This part carries the motor, angle sensor and gear axle of a micro servo. Datum: middle of its lower face, z up, x lengthwise, mm.

- Plate opening around it: 23.2 x 12.6.
- Motor: can 8 (x) by 10, front face at z 12, axis x 6.45; front boss 4 across, 0.8 high.
- Sensor: body 8.4 x 8, top at z 10.6, axis x -4.5; bush 3 across rises 1.9 above it, then a 1.35 shaft.
- Gear pin: 1 across, x 1.2, lower end z 10.6.
- Gear ends rest at z 13.1 on both gear axes.
- Top cover: sits at z 12.9, inner opening 21.07 x 10.47.
- Four 1.2 screws pass right through, 20.6 x 9.6 apart.
- Circuit board: 18 x 9.1, centred at x 0.7, top at z -0.6; touch only its long edges.
- Bottom cover: meets the lower face at z 0. The lead's three 1.2 cores leave through a notch 4 wide in its end wall at -x; its jaw, at x -9.65, presses them outward against this part.
- Loads: 26 N sideways at the sensor bush, 50 N down on the sensor axis.
- Dry, greased; 300,000 a year.

Gear centres of 5.7 and 5.25 mm depend on three seats, so all three belong in one deck, formed by one mould. Glass-filled nylon gives stiffness at thin sections: the walls are 0.85 mm and the deck 0.9 mm. The mould pulls straight, with 0.5° of draft on the walls.

The seats are press fits: 3.97 mm for the motor boss, 2.97 for the sensor bush and 0.99 for the pin, which sits 2.5 mm deep so that it stands straight. A partition keys the motor by its flat, and four ribs key the sensor body.

Raised bosses, 0.2 mm high, take the gear ends and keep the wheels off the deck. Over the sensor bush 0.5 mm of plastic remains to carry the 50 N.

Lips on the deck locate the top cover with 0.03 mm a side. Four feet reach below the lower face to the board's edges. The screw holes are 1.3 mm; because they are long, mould pins from both halves meet halfway.

The part in CadQuery (millimetres):

```python
"""Middle case."""

from math import radians, tan
import cadquery as cq

MODULE = 0.3
FAST_PINION, SLOW_PINION = 7, 8  # teeth: motor pinion and pinion 1; pinions 2 and 3
WHEEL_1 = 28
OUTPUT_TEETH = 30
OUTPUT_X = -4.5
PIN_X = OUTPUT_X + MODULE * (SLOW_PINION + OUTPUT_TEETH) / 2
MOTOR_X = PIN_X + MODULE * (FAST_PINION + WHEEL_1) / 2
LENGTH = 23
WIDTH = 12.4
CORNER_R = 0.8
LOWER_SEAM = 3.5
UPPER_SEAM = 16.4
WALL = 0.85
FLOOR = 0.9
CASE_DRAFT, COVER_DRAFT = 0.5, 1
PLAY, LIP_PLAY = 0.1, 0.03  # a side at moulded faces; at the root of the lips that locate the top cover
PILOT_PRESS = 0.03
LEAD_IN, INSIDE_R = 0.2, 0.25
CASE_H = UPPER_SEAM - LOWER_SEAM
DECK_L, DECK_W = (size - 2 * CASE_H * tan(radians(CASE_DRAFT)) for size in (LENGTH, WIDTH))
SEAM_CORNER_R = CORNER_R + (LENGTH - DECK_L) / 2
SCREW_PITCH = (20.6, 9.6)  # along and across the case
SCREW_HOLE = 1.3
POST_R = 1.45  # corner posts round the screws
LIP_T, LIP_H, LIP_LEAD_IN, END_LIP_L, SIDE_LIP_L, SIDE_LIP_X = 0.6, 0.8, 0.15, 5.6, 3, 6.8  # locate the top cover
THRUST_H, THRUST_R, DECK_HOLE, PIN_SEAT_R, PIN_SEAT_DEPTH = 0.2, 2.3, 1.45, 1.15, 2.5  # bosses under both gear stacks
POT_SEAT_R, POT_SEAT_H, POT_SEAT_ROOF = 2.4, 1.4, 0.5  # takes the potentiometer's bush; its roof bears gear 2
PARTITION_T, PARTITION_H = 0.95, 8  # motor pocket
KEY_T, KEY_W, KEY_PITCH, FOOT_T = 1, 1.7, 3.6, 0.7  # four ribs key the potentiometer and end in feet on the board
LEDGE_Y = 4.15
NOTCH_W = 4
TONGUE_H = 1.6
EDGE_BREAK = 0.1
PIN_D = 1
PIN_PRESS = 0.01
PIN_Z = UPPER_SEAM + THRUST_H - PIN_SEAT_DEPTH
DECK_Z = UPPER_SEAM - FLOOR  # the deck's underside
MOTOR_D = 10
MOTOR_FLATS = 8
MOTOR_L = 12
MOTOR_BOSS_D = 4
MOTOR_TAIL = 0.4
POT_Z = DECK_Z - POT_SEAT_H  # the face that lies against its seat
POT_W = 8
POT_BUSH_D = 3
TAIL_GAP = 0.2
BOARD_Z = DECK_Z - MOTOR_L - MOTOR_TAIL - TAIL_GAP  # the face toward the motor


def level(z):
    return cq.Workplane("XY", origin=(0, 0, z))


def key_places(pitch_across):
    """The four ribs beside the potentiometer, and the feet under them."""
    return cq.Workplane("XY", origin=(OUTPUT_X, 0, 0)).rarray(KEY_PITCH, pitch_across, 2, 2)


def room(length, width, depth, draft_angle):
    """The inside of a case part from its open side up, with a post round each screw."""
    outline = (
        cq.Sketch()
        .rect(length - 2 * WALL, width - 2 * WALL)
        .rarray(*SCREW_PITCH, 2, 2)
        .circle(POST_R, mode="s")
        .reset()
        .clean()
        .vertices()
        .fillet(2 * INSIDE_R)
        .reset()
    )
    inside = cq.Workplane("XY").placeSketch(outline).extrude(depth, taper=draft_angle)
    return inside.faces(">Z").edges().fillet(INSIDE_R)


def hanging(outline, top, depth, draft_angle):
    """An outline that is symmetric about x, extruded downward from a height with draft."""
    prism = outline.extrude(depth, taper=draft_angle)
    return prism.rotate((0, 0, 0), (1, 0, 0), 180).translate((0, 0, top))


def motor_pocket(depth):
    """The motor's room from the lower seam up, where it cuts into the two posts at that end."""
    outline = (
        cq.Sketch()
        .circle(MOTOR_D / 2 + PLAY + (DECK_Z - LOWER_SEAM) * tan(radians(CASE_DRAFT)))
        .rect(MOTOR_FLATS + 2 * PLAY, WIDTH, mode="i")
    )
    return cq.Workplane("XY", origin=(MOTOR_X, 0, 0)).placeSketch(outline).extrude(depth, taper=CASE_DRAFT)


def middle_case_skin():
    """The middle case's outside, with the lips and the two thrust bosses on its deck."""
    lip_x, lip_y = ((size - LIP_T) / 2 - WALL - LIP_PLAY for size in (DECK_L, DECK_W))
    outline = cq.Sketch().rect(LENGTH, WIDTH).vertices().fillet(SEAM_CORNER_R).reset()
    skin = (
        cq.Workplane("XY")
        .placeSketch(outline)
        .extrude(CASE_H, taper=CASE_DRAFT)
        .faces(">Z")
        .edges()
        .chamfer(EDGE_BREAK)
    )
    lips = (
        level(CASE_H)
        .pushPoints([(-lip_x, 0), (lip_x, 0)])
        .rect(LIP_T, END_LIP_L)
        .rarray(2 * SIDE_LIP_X, 2 * lip_y, 2, 2)
        .rect(SIDE_LIP_L, LIP_T)
        .extrude(LIP_H, taper=2 * COVER_DRAFT)
    )
    skin = skin.union(lips).faces(">Z").edges().chamfer(LIP_LEAD_IN)
    pin_boss = level(CASE_H).moveTo(PIN_X, 0).circle(PIN_SEAT_R).extrude(THRUST_H)
    output_boss = cq.Solid.makeCone(THRUST_R, THRUST_R - THRUST_H, THRUST_H, cq.Vector(OUTPUT_X, 0, CASE_H))
    return skin.union(pin_boss).union(cq.Workplane(obj=output_boss))


def make_middle_case():
    deck, pin_floor, foot_y = DECK_Z - LOWER_SEAM, PIN_Z - LOWER_SEAM, WIDTH / 2 - WALL - PLAY
    # keys the motor by its flat
    partition = (
        cq.Workplane("XY")
        .moveTo(MOTOR_X - MOTOR_FLATS / 2 - PLAY - PARTITION_T / 2, 0)
        .rect(PARTITION_T, WIDTH - WALL)
    )
    # four ribs key the potentiometer without play
    keys = key_places(POT_W + KEY_W - 2 * POT_SEAT_H * tan(radians(CASE_DRAFT))).rect(KEY_T, KEY_W)
    # they reach past the seam and bear on the board
    feet = key_places(LEDGE_Y + foot_y).rect(FOOT_T, foot_y - LEDGE_Y)
    # closes the bottom cover's notch and faces its jaw
    tongue = cq.Workplane("XY").moveTo(-(LENGTH - WALL) / 2, 0).rect(WALL, NOTCH_W - 2 * PLAY)

    case = (
        middle_case_skin()
        .cut(room(LENGTH, WIDTH, deck, CASE_DRAFT))
        .cut(motor_pocket(deck))
        .union(hanging(partition, deck, PARTITION_H, CASE_DRAFT))
        .union(hanging(keys, deck, deck, CASE_DRAFT))
        .union(hanging(feet, 0, LOWER_SEAM - BOARD_Z, COVER_DRAFT))
        .union(hanging(tongue, 0, TONGUE_H, COVER_DRAFT))
        .union(level(deck).moveTo(PIN_X, 0).circle(PIN_SEAT_R).extrude(-(deck - pin_floor + FLOOR)))
        .union(level(deck).moveTo(OUTPUT_X, 0).circle(POT_SEAT_R).extrude(-POT_SEAT_H))
    )
    case = (
        case.copyWorkplane(level(CASE_H + THRUST_H))
        .pushPoints([(PIN_X, 0)])
        .cskHole(PIN_D - PIN_PRESS, PIN_D + 2 * EDGE_BREAK, 90, PIN_SEAT_DEPTH)
    )
    # the seats into which motor and potentiometer are pressed, up to their front faces
    for x, d, mouth, end in (
        (MOTOR_X, MOTOR_BOSS_D, DECK_Z, UPPER_SEAM),
        (OUTPUT_X, POT_BUSH_D, POT_Z, UPPER_SEAM + THRUST_H - POT_SEAT_ROOF),
    ):
        underside = cq.Plane(origin=(0, 0, mouth - LOWER_SEAM), xDir=(1, 0, 0), normal=(0, 0, -1))
        case = (
            case.copyWorkplane(cq.Workplane(underside))
            .pushPoints([(x, 0)])
            .cskHole(d - PILOT_PRESS, d + 2 * LEAD_IN, 90, end - mouth)
        )
    case = (
        case.copyWorkplane(level(CASE_H + THRUST_H))
        .pushPoints([(OUTPUT_X, 0)])
        .hole(DECK_HOLE, FLOOR + THRUST_H)
    )
    return case.copyWorkplane(level(CASE_H)).rarray(*SCREW_PITCH, 2, 2).hole(SCREW_HOLE, CASE_H)


result = make_middle_case()
```
